Grass and fingers must stay out of the electronics on the left side of a quadcopter; that's this part's job. Datum: x left from the centreline, y aft of the aircraft's centre, z from the ground.

It hangs on two 5 mm posts at (17.5, ±31.5), under a plate at z 49. Other parts fill those posts up to z 44.4. Two arms, 11 mm wide (14 mm up to 31 mm out) with tops at z 25, leave at ±45° from the centre. Three 1.8 mm motor wires run along each. From 52 mm out they lie under a clear cover 11 mm wide and 4 mm high, which ours must overlap. Propellers sweep over each arm from 52 mm outward, at z 44.

A USB-C socket ends at x 23.5, y -3.5, z 37. Its plug is 12.4 x 6.5 mm. The lower plate's top is at z 19. It should lift off without screws of its own. 10,000 a year.

One moulding can close the side and both arms, so I let a single roof slope down from the posts to two wing tips. It starts at z 48.2 and falls 0.43 mm per millimetre outward. Where the propellers begin, 52 mm along an arm, its highest edge is down to about z 42 and clears them by 2 mm.

PA6 takes knocks at a 1.5 mm wall, though the shallow panels thin it locally to 1.1 mm; the roof, which gets stepped on and landed on, is 2.2 mm measured upright, which is 2.0 mm square to its slope, and thins to 1.6 mm toward the wing tips. The wings reach 78 mm out, so they overlap the clear wire covers by 26 mm, and leave about 8 mm inside for three wires side by side.

An ear some 3 mm thick drops over each post and is trapped by the plate above, so the cover needs no screws. Between the arms a skirt hangs to z 19.6. The port is 15 x 7.4 mm, and the side wall stands 0.8 mm outside the socket.

The model, in FreeCAD:

```python
"""Left cover."""

import math
import FreeCAD as App
import Part
from FreeCAD import Vector

SIDES = (1, -1)
DIAGONAL = math.sqrt(0.5)
GAP = 0.2
PLAY = 0.3
DRAFT = 1
BOTTOM_T = 3
ARM_T = 6
POST_D = 5
POST_L = 30
BOTTOM_Z = 16
ARM_Z = BOTTOM_Z + BOTTOM_T
DECK_Z = ARM_Z + ARM_T
TOP_Z = ARM_Z + POST_L
MID_POST = (17.5, 31.5)
EYE_D, EYE_BORE = 7.6, POST_D + PLAY
ARM_W = 11
COVER_X, COVER_INNER_X, COVER_Z, COVER_SLOPE, COVER_BLEND, COVER_CHAMFER = 26, 19.7, 48.2, 0.43, 20, 1.7
COVER_WALL, ROOF_T, ROOF_EAVE = 1.5, 2.2, 0.15
SKIRT_Y, SKIRT_Z = 14, ARM_Z + 0.6  # the gate's scar under the skirt clears the bottom plate
WING_R, WING_ROOT_R, WING_NIB, WING_TIP_Z, WING_SLOPE, WING_BEVEL = 78, 35, (2, 3), 31.1, 0.48, (3.3, 2.3)
COVER_EAR_Y, WEB_BLEND, WEB_CHAMFER = MID_POST[1] + EYE_D / 2, 14, 0.9
EYE_TOP = 44.4
PORT_Y, PORT_Z, PORT = -3.5, 37, (15, 7.4)
PANEL_Z, PANEL, RECESS = 27.3, (13.5, 8), 0.5
WING_RECESS = [(40.5, 31.2, 0.5), (62, 31.5, 0.6), (62, 33, 0.6), (40.5, 39.2, 0.5)]
DUCT_FROM = 52
DUCT_L = 44
DUCT_H = 4


def outline(corners):
    """A closed wire through corners (x, y, radius)."""
    points, bends = [Vector(*c[:2]) for c in corners], []
    for before, here, after, corner in zip(points[-1:] + points, points, points[1:] + points[:1], corners):
        radius = sum(corner[2:])
        if radius:
            a, b = (before - here).normalize(), (after - here).normalize()
            angle = a.getAngle(b) / 2
            reach = radius / math.tan(angle)
            middle = here + (a + b).normalize() * (radius / math.sin(angle) - radius)
            bends.append((here + a * reach, middle, here + b * reach))
        else:
            bends.append((here,))
    edges = []
    for bend, following in zip(bends, bends[1:] + bends[:1]):
        if len(bend) == 3:
            edges.append(Part.Arc(*bend).toShape())
        edges.append(Part.LineSegment(bend[-1], following[0]).toShape())
    return Part.Wire(edges)


def about_x(half):
    return half + [(x, -y, *rest) for x, y, *rest in reversed(half)]


def both_sides(shape):
    """The shape together with its mirror image, fore and aft."""
    return shape.fuse(shape.mirror(Vector(0, 0, 0), Vector(0, 1, 0)))


def on_arm(r, w, *rest):
    """A place r along the rear left arm and w toward its outer side."""
    return ((r + w) * DIAGONAL, (r - w) * DIAGONAL, *rest)


def lean(height):
    """How far the draft moves a wall over this height."""
    return abs(height) * math.tan(math.radians(DRAFT))


def inset(corners, by):
    """The corners of an outline whose sides have moved in by so much; the radii follow."""
    points, moved = [Vector(*c[:2]) for c in corners], []
    sense = math.copysign(1, sum(a.cross(b).z for a, b in zip(points, points[1:] + points[:1])))
    for before, here, after, corner in zip(points[-1:] + points, points, points[1:] + points[:1], corners):
        a, b = (Vector(0, 0, sense).cross(side.normalize()) for side in (here - before, after - here))
        place, radius = here + (a + b) * (by / (1 + a.dot(b))), sum(corner[2:])
        moved.append((place.x, place.y, radius and radius - by * math.copysign(1, sense * a.cross(b).z)))
    return moved


def drafted(corners, z, height, narrowing=1):
    """A prism from height z, whose sides lean in by the draft (or out, if narrowing is negative)."""
    sections = [outline(inset(corners, by)).translated(Vector(0, 0, z + at))
                for at, by in ((0, 0), (height, narrowing * lean(height)))]
    return Part.makeLoft(sections, True, True)


def roof_z(x, drop=0.0):
    return COVER_Z - drop - COVER_SLOPE * (x - COVER_INNER_X)


def wing_z(r, drop=0.0):
    return WING_TIP_Z - drop + WING_SLOPE * (WING_R - r)


def under_roof(drop=0.0):
    """All that lies under the side covers' sloping top, less drop."""
    corners = [(0, 0), (80, 0), (80, roof_z(80, drop)), (0, roof_z(0, drop)), (0, 0)]
    profile = Part.makePolygon([Vector(x, -80, z) for x, z in corners])
    return Part.Face(profile).extrude(Vector(0, 160, 0))


def over_wings(drop=0.0):
    """What comes off each wing, less drop: toward the tip its top turns level across the arm, and its inner edge is bevelled."""
    (across, down), edge = WING_BEVEL, ARM_W / 2 + 1
    corners = [(-edge, -down), (across - edge, 0), (edge, 0), (edge, 10), (-edge, 10), (-edge, -down)]
    sections = [Part.makePolygon([Vector(*on_arm(r, w, wing_z(r, drop) + rise)) for w, rise in corners])
                for r in (WING_ROOT_R + 10, WING_R + 1)]
    return both_sides(Part.makeLoft(sections, True))


def cover_waist(wall):
    """The corner between the left cover's side and its rear wing, so far inside the skin."""
    return (COVER_X - wall, COVER_X - wall - (ARM_W / 2 - wall) / DIAGONAL, COVER_BLEND + wall)


def cover_room():
    """The hollow under the left cover's roof, in which the motor wires run out along the arms."""
    half, end = ARM_W / 2 - COVER_WALL, WING_R - 2 * WING_NIB[0]
    inner = lean(TOP_Z - ARM_Z) / 2 - half
    room = drafted(about_x([cover_waist(COVER_WALL), on_arm(end, half), on_arm(end, inner), on_arm(WING_ROOT_R, inner), on_arm(WING_ROOT_R, -2 * ARM_W), (10, 20)]),
                   ARM_Z, POST_L, 0.6)
    return room.common(under_roof(ROOF_T)).cut(over_wings(ROOF_T - 0.4))


def wing_recess():
    """The shallow panel on the left rear wing, which runs out toward the root. Its rim is chamfered, so that a slide draws out of it sideways."""
    root, tip = WING_RECESS[0][0], WING_RECESS[1][0]
    sink = math.degrees(RECESS / (tip - root))
    floor = App.Placement(Vector(*on_arm(root + 1, ARM_W / 2, 0)),
                          App.Rotation(Vector(0, 0, 1), 45 + sink) * App.Rotation(Vector(1, 0, 0), 90))
    sections = []
    for rise, by in ((0, 0), (RECESS, -RECESS - GAP)):
        place = floor * App.Placement(Vector(-root - 1, 0, rise), App.Rotation())
        sections.append(outline(inset(WING_RECESS, by)).transformed(place.toMatrix()))
    return Part.makeLoft(sections, True, True)


def rounded_block(x, y, z, depth, size, radius):
    """A block from x on, centred on y and z, with rounded corners as seen along x."""
    width, height = size
    block = Part.makeBox(depth, width, height, Vector(x, y - width / 2, z - height / 2))
    return block.makeFillet(radius, [e for e in block.Edges if e.BoundBox.XLength > depth / 2])


def on_roof(edge):
    return all(abs(v.Z - roof_z(v.X)) < 1e-4 for v in edge.Vertexes)


def on_wing_top(edge):
    return all(abs(v.Z - wing_z((v.X + abs(v.Y)) * DIAGONAL)) < 1e-4 for v in edge.Vertexes)


def side_cover():
    half, eave, (back, narrower) = ARM_W / 2, -ARM_W / 2 - ROOF_EAVE, WING_NIB
    tip = [on_arm(WING_R - back, half), on_arm(WING_R, half - narrower), on_arm(WING_R, narrower - half), on_arm(WING_R - back, eave)]
    profile = outline(about_x([cover_waist(0), *tip, (COVER_EAR_Y + eave / DIAGONAL, COVER_EAR_Y, WEB_BLEND), (COVER_INNER_X, COVER_EAR_Y)]))
    cover = Part.Face(profile.translated(Vector(0, 0, SKIRT_Z))).extrude(Vector(0, 0, POST_L))
    cover = cover.common(under_roof())
    for outer, size in ((True, COVER_CHAMFER), (False, WEB_CHAMFER)):
        rim = [(e, e.CenterOfMass) for e in cover.Edges if on_roof(e)]
        cover = cover.makeChamfer(size, [e for e, c in rim if (c.x > abs(c.y)) == outer
                                         and COVER_INNER_X + 0.1 < c.x < (WING_R - back) / DIAGONAL - abs(c.y)])
    cover = cover.cut(over_wings())
    cover = cover.makeFillet(COVER_BLEND, [e for e in cover.Edges if on_roof(e) and on_wing_top(e)])

    # Each wing's inner wall stands back under the roof, which sweeps on over the end of the neighbouring wall, fore or aft
    beside = drafted([on_arm(r, w) for r, w in ((20, -half), (2 * WING_R, -half), (2 * WING_R, -4 * half), (20, -4 * half))], TOP_Z, -TOP_Z, -0.6)
    cover = cover.cut(both_sides(beside.common(under_roof(ROOF_T))))
    cover = cover.cut(cover_room())

    # An ear on each middle post
    ear_z = roof_z(COVER_INNER_X, ROOF_T)
    ears = [Part.makeCylinder(EYE_D / 2, TOP_Z - ear_z, Vector(MID_POST[0], s * MID_POST[1], ear_z)).common(under_roof()) for s in SIDES]
    cover = cover.multiFuse(ears).removeSplitter()
    for s in SIDES:
        cover = cover.cut(Part.makeCylinder(EYE_BORE / 2, ARM_T, Vector(MID_POST[0], s * MID_POST[1], EYE_TOP)))

    # The wings lie on the arms and over the wire covers, the skirt hangs between the arms; then the shallow panels
    arms = Part.makeBox(2 * WING_R, WING_R, DECK_Z, Vector(-WING_R, SKIRT_Y, 0))
    start, end = DUCT_FROM - GAP, DUCT_FROM - GAP + DUCT_L
    corners = [(start, -ARM_W), (end, -ARM_W), (end, ARM_W), (start, ARM_W), (start, -ARM_W)]
    duct = Part.Face(Part.makePolygon([Vector(*on_arm(r, w, DECK_Z)) for r, w in corners])).extrude(Vector(0, 0, DUCT_H + GAP))
    for waste in (arms, duct, wing_recess()):
        cover = cover.cut(both_sides(waste))
    return cover.cut(rounded_block(COVER_X - RECESS, 0, PANEL_Z, RECESS, PANEL, 1.5))


def usb_port():
    """For a USB-C plug, 12.4 x 6.5."""
    return rounded_block(COVER_X - 2 * COVER_WALL, PORT_Y, PORT_Z, 4 * COVER_WALL, PORT, 2.2)


result = side_cover().cut(usb_port()).removeSplitter()
Part.show(result)
```
